The last reducer of a robot's wrist is driven by a right-angle gear pair. You have the driven gear. It has no bearing of its own and is carried by the reducer's hollow input.

From the crossing point of the two axes, that input reaches from 32 to 99 mm. Its bore is 20 mm, with a keyway for a 6 × 6 mm key. A shim of 0.3 to 0.61 mm goes against its near end to set the tooth contact. A 32 mm washer with a 9 mm hole closes its far end. The mate has 17 straight teeth, module 3, 11 mm wide, and the ratio is 1:1. The room round the teeth is 66 mm across.

The pair sees 36 Nm at peak and 2,900 rpm at most, in grease. We build 300 wrists a year.

Since the reducer's input carries the gear, it needs a long plain stem and a firm way to be drawn in.

The head copies the mate: 17 teeth, module 3, 11 mm wide, 55 mm over the tips in a 66 mm room. At the teeth's middle 36 Nm makes 1.7 kN, or about 180 MPa at the roots. The blank is turned from 16MnCr5, the teeth are milled, and the part is carburised, with the M8 thread masked so that it stays tough, and ground.

Behind the head a 26 mm shoulder ends at 31.54 mm, so a 0.46 mm shim fills the gap to the input. The stem is 0.02 mm under the 20 mm bore and slides in by hand. In a plain corner between stem and shoulder, the grinding wheel would leave a radius. The shim's 20.2 mm bore clears the stem by only 0.11 mm all round, so the shim would ride up on that radius and not lie flat. The stem therefore has an undercut at the shoulder, 2 mm wide and 0.3 mm deep, in which the wheel runs out before it reaches the shoulder. There the shim has 0.41 mm all round, enough to clear the small radius that the turning tool leaves. A 25 mm long keyseat, 3.5 mm deep, takes the key. The key's force is 36 Nm / 10 mm = 3.6 kN.

The stem stops at 98 mm, 1 mm inside the input. The washer therefore bears on the input, and an M8 screw in the stem's end pulls shoulder, shim and input together.

The part in CadQuery (millimetres):

```python
"""J6 bevel."""

import math
import cadquery as cq

PITCH = {3: 0.5, 4: 0.7, 5: 0.8, 6: 1, 8: 1.25, 10: 1.5, 12: 1.75, 16: 2}  # ISO 261


def polar(radius, angle):
    return radius * math.cos(math.radians(angle)), radius * math.sin(math.radians(angle))


KEYED = 0.02  # shaft in a keyed hub
EDGE = 0.5  # lead-in on turned pieces
KEY_SHAFT = (6, 6, 25, 3.5)
END_HOLE = {8: 19, 12: 28}  # DIN 332 D: depth of the thread in a shaft's end
BEVEL_MODULE = 3
SMALL_BEVEL = (17, 11)
BACKLASH = 0.1
SHIM = 0.46  # behind each bevel; the fitter takes the thickness, from 0.3 to 0.61, that gives the backlash and a central contact
STEM_D = 20
STEM_SHOULDER = 26
J6_INPUT = (32, 99)
UNDERCUT = (2, 0.3)  # width and depth, in the stem at its shoulder; the grinding wheel runs out in it, so that the shim lies flat
J6_BEVEL_STEM, J6_BEVEL_KEY = [(STEM_SHOULDER, J6_INPUT[0] - SHIM), (STEM_D - KEYED - 2 * UNDERCUT[1], J6_INPUT[0] - SHIM + UNDERCUT[0]), (STEM_D - KEYED, J6_INPUT[1] - 1)], 60


def half_tooth(module, teeth, radius):
    """Half the angle that a 20 degree involute tooth fills at a radius."""
    pressure = math.radians(20)
    roll = math.acos(min(module * teeth / 2 * math.cos(pressure) / radius, 1))
    return math.degrees((math.pi / 2 - BACKLASH / module) / teeth + math.tan(pressure) - pressure - math.tan(roll) + roll)


def on_cone(bevel, height, share=1.0):
    """(diameter, z) of a point on a mitre gear's back cone, at a height over the pitch line, or of its like nearer the apex."""
    pitch, out = BEVEL_MODULE * bevel[0] / 2, height / math.sqrt(2)
    return round(2 * (pitch + out) * share, 2), round((pitch - out) * share, 2)


def toe_share(bevel):
    return 1 - bevel[1] * math.sqrt(2) / (BEVEL_MODULE * bevel[0])


def bevel_recess(bevel):
    """Diameter, mouth and floor of the recess inside the teeth."""
    toe = toe_share(bevel)
    return round(on_cone(bevel, 0, toe)[0]), on_cone(bevel, BEVEL_MODULE, toe)[1], math.ceil(on_cone(bevel, -1.4 * BEVEL_MODULE, toe)[1])


def bevel_gap(bevel, share=1.0):
    """The flanks and root of one tooth space, on +X, from the spur gear of the back cone."""
    teeth, pitch = bevel[0] * math.sqrt(2), BEVEL_MODULE * bevel[0] / 2
    radius = BEVEL_MODULE * teeth / 2

    def spot(height, side):
        r = radius + height * BEVEL_MODULE
        along, across = polar(r, side * (180 / teeth - half_tooth(BEVEL_MODULE, teeth, r)))
        out = (along - radius) / math.sqrt(2)
        return cq.Vector(pitch + out, across, pitch - out) * share

    arcs = [[(1.2, -1), (0.15, -1), (-0.85, -1)], [(-0.85, -1), (-1.3, 0), (-0.85, 1)], [(-0.85, 1), (0.15, 1), (1.2, 1)]]
    edges = [cq.Edge.makeThreePointArc(*(spot(*each) for each in arc)) for arc in arcs]
    return cq.Wire.assembleEdges([*edges, cq.Edge.makeLine(spot(1.2, 1), spot(1.2, -1))])


def cut_bevel_teeth(gear, bevel):
    ends = [bevel_gap(bevel, share) for share in (toe_share(bevel) - 0.1, 1.05)]
    gap = cq.Solid.makeLoft(ends, True)
    gaps = [gap.rotate(cq.Vector(0, 0, 0), cq.Vector(0, 0, 1), 360 * k / bevel[0]) for k in range(bevel[0])]
    return gear.cut(cq.Workplane("XY").newObject(gaps))


bevel = SMALL_BEVEL
(shoulder_d, shoulder_z), (neck_d, neck_z), (stem_d, stem_z) = J6_BEVEL_STEM
key_at = J6_BEVEL_KEY

recess, mouth, floor = bevel_recess(bevel)
toe_d, toe_z = on_cone(bevel, BEVEL_MODULE, toe_share(bevel))
tip_d, tip_z = on_cone(bevel, BEVEL_MODULE)
back_d, back_z = on_cone(bevel, -2 * BEVEL_MODULE)

# Half section (radius, z)
gear = (
    cq.Workplane("XZ")
    .polyline([
        (0, toe_z),
        (toe_d / 2, toe_z),
        (tip_d / 2, tip_z),
        (back_d / 2, back_z),
        (shoulder_d / 2, back_z),
        (shoulder_d / 2, shoulder_z - EDGE),
        (shoulder_d / 2 - EDGE, shoulder_z),
        (neck_d / 2, shoulder_z),
        (neck_d / 2, neck_z),
        (stem_d / 2, neck_z),
        (stem_d / 2, stem_z - EDGE),
        (stem_d / 2 - EDGE, stem_z),
        (0, stem_z),
    ])
    .close()
    .revolve(360, (0, 0, 0), (0, 1, 0))
)

# Recess inside the teeth
gear = gear.cut(cq.Workplane("XY", origin=(0, 0, mouth)).circle(recess / 2).extrude(floor - mouth))

# Keyseat; the key stands toward +X
key_plane = cq.Plane(origin=(STEM_D / 2 - KEY_SHAFT[3], 0, key_at), xDir=(0, 0, 1), normal=(1, 0, 0))
gear = gear.cut(cq.Workplane(key_plane).slot2D(KEY_SHAFT[2], KEY_SHAFT[0]).extrude(KEY_SHAFT[1]))

# End screw
size = 8
depth = END_HOLE[size]
drill = round(size - PITCH[size], 1)
drill_depth = depth + 2 * PITCH[size]
end_hole = (
    cq.Workplane("XZ", origin=(0, 0, stem_z))
    .polyline([
        (0, -drill_depth - 0.3 * drill),
        (drill / 2, -drill_depth),
        (drill / 2, -depth),
        (size / 2, -depth),
        (size / 2, 0.5),
        (0, 0.5),
    ])
    .close()
    .revolve(360, (0, 0, 0), (0, 1, 0))
)
gear = gear.cut(end_hole)

result = cut_bevel_teeth(gear, bevel)
```
